- Front housing of a 13.3-inch touch display on a serving robot, within everyone's reach.
- Datum: middle of the lower edge of the 294 × 166 mm picture; v runs up the screen.
- Display: 306 × 176 × 5 mm, centred on the picture. Its touch glass, 293.2 × 165.2, stands 1.3 mm proud of the front. A circuit board 6 mm thick sits on its back.
- A flat metal back plate, 317.8 × 210.8 × 2.5, corner radius 8.9, centred at v = 79.5, closes the housing and carries it. Foam strips on the plate press the display forward.
- Eight 2.9 mm tapping screws come through the plate at x = ±75 and ±148, v = −18 and 178, reaching 7 mm beyond it.
- Someone may push the top edge with 100 N.
- Wiped daily with cleaner.
- 50 a year.

Fifty a year don't pay for a mould of this size, so the bezel is printed from nylon powder and dyed black, with all its inner features in one piece.

Depth adds up from the stack: 1.6 mm of front skin, 5 of display, 6.9 for the board and foam, 2.5 of back plate. That makes 16 mm, with the plate flush at the rear. The walls are 2.5 mm thick and leave 0.6 mm round the plate, which gives 324 × 217 mm outside.

A fence on the inside of the skin locates the display with 0.5 mm of play a side. The window is 0.7 mm larger than the glass all round, and the glass ends 0.3 mm below the face.

Eight posts, 7 mm thick, take the screws in holes 9 mm deep. The plate bears on the posts, so a push on the rim goes into the plate and not into the display.

The part in CadQuery (millimetres):

```python
"""Bezel."""

import cadquery as cq

PLAY = 0.3
VIEW_W, VIEW_H = 294, 166
HEAD_W, HEAD_H, HEAD_T, HEAD_R, CHIN = 324, 217, 16, 12, 29
HEAD_MID = HEAD_H / 2 - CHIN
HEAD_WALL, BEZEL_T = 2.5, 1.6
LCD_W, LCD_H, LCD_T = 306, 176, 5
HEAD_SCREWS = [(x, v) for x in (-148, -75, 75, 148) for v in (-18, 178)]
PILOT_HOLE = 2.4
BACK_IN = HEAD_WALL - HEAD_T  # inner face of the screen's back

bezel = (
    cq.Workplane("XY", origin=(0, HEAD_MID, 0))
    .rect(HEAD_W, HEAD_H)
    .extrude(-HEAD_T)
    .edges("|Z")
    .fillet(HEAD_R)
    .faces(">Z")
    .edges()
    .fillet(2)
)

cavity = (
    cq.Workplane("XY", origin=(0, HEAD_MID, -BEZEL_T))
    .rect(HEAD_W - 2 * HEAD_WALL, HEAD_H - 2 * HEAD_WALL)
    .extrude(-HEAD_T)
    .edges("|Z")
    .fillet(HEAD_R - HEAD_WALL)
)

# a fence locates the display
fence = (
    cq.Workplane("XY", origin=(0, VIEW_H / 2, -BEZEL_T))
    .rect(LCD_W + 5, LCD_H + 5)
    .rect(LCD_W + 1, LCD_H + 1)
    .extrude(-LCD_T)
)

screws = cq.Workplane("XY", origin=(0, 0, BACK_IN)).pushPoints(HEAD_SCREWS)
posts = screws.circle(3.5).extrude(-BEZEL_T - BACK_IN)
pilots = screws.circle(PILOT_HOLE / 2).extrude(9)

window = cq.Workplane("XY", origin=(0, VIEW_H / 2, 0)).box(
    VIEW_W + 2 * PLAY, VIEW_H + 2 * PLAY, 2 * BEZEL_T
)

result = bezel.cut(cavity).union(fence).union(posts).cut(pilots).cut(window)
```
